A servo rotor turning at 4,500 rpm needs a place at each end where putty can be added to trim its balance. The part sits on a ground 27.97 mm shaft seat, 4 mm long, against the end of an iron core 42.6 mm across whose permanent magnets reach 50.6 mm; the rotor must still pass through a 52 mm stator bore. It must not lead the magnets' field from pole to pole, nor come loose at 120 °C. Volume: 40,000 a year.

Steel across the magnets' ends would short-circuit their field, so the ring is brass. C360 turns cleanly and is parted from tube.

- The bore is 27.92 mm, 0.05 mm under the shaft, and the ring is shrunk on. From 20 to 120 °C brass outgrows steel by about 28 × 9 × 10⁻⁶ × 100 = 0.025 mm, so half the grip is left when hot.
- It is 4 mm thick, the whole length of the seat.
- The outside is 49 mm. That covers most of the magnets' end faces and stays inside the stator bore by 1.5 mm all round.
- Eight 4 mm holes on a 39 mm circle take the putty. They lie far out, where little mass corrects much, and every 45°, so two neighbours can share a correction in any direction. Each holds 50 mm³.
- Edges are chamfered 0.5 mm, which also leads the ring onto the shaft.

The model, in build123d:

```python
"""Balance ring. Putty in its holes trims the rotor's balance."""

import math
from build123d import *

LEAD_IN = 0.5
POLES = 8
ROTOR_BORE = 28
ROTOR_PLAY = 0.03  # the cores slip on, turn to find the key and are bonded, so their keyways bear no hoop stress
BALANCE_D, BALANCE_T, BALANCE_PCD, BALANCE_HOLE = 49, 4, 39, 4
BALANCE_FIT = 0.05  # brass outgrows the shaft by half of this at 120 C
BALANCE_BORE = ROTOR_BORE - ROTOR_PLAY - BALANCE_FIT


def polar(radius, angle):
    return radius * math.cos(math.radians(angle)), radius * math.sin(math.radians(angle))


def turned(point, angle):
    """A point of an outline, turned about the axis; it keeps its corner radius."""
    c, s = polar(1, angle)
    return (point[0] * c - point[1] * s, point[0] * s + point[1] * c, *point[2:])


def pattern(points, count):
    return [turned(p, k * 360 / count) for k in range(count) for p in points]


def outline(points, plane=Plane.XY):
    """A closed outline; a third number rounds that corner."""
    with BuildSketch(plane) as sketch:
        Polygon(*[p[:2] for p in points], align=None)
        for x, y, radius in (p for p in points if len(p) == 3):
            fillet(sketch.vertices().sort_by_distance((x, y, 0))[0], radius)
    return sketch.sketch


def section(points):
    return outline(points, Plane.XZ)


def ring(inner_d, outer_d, start, end):
    return section([(inner_d / 2, start), (outer_d / 2, start), (outer_d / 2, end), (inner_d / 2, end)])


BALANCE_HOLES = pattern([(BALANCE_PCD / 2, 0)], POLES)

with BuildPart() as part:
    revolve(ring(BALANCE_BORE, BALANCE_D, 0, BALANCE_T), Axis.Z)
    chamfer(part.edges().filter_by(GeomType.CIRCLE), LEAD_IN)
    with Locations(*BALANCE_HOLES):
        Hole(BALANCE_HOLE / 2)

result = part.part
```
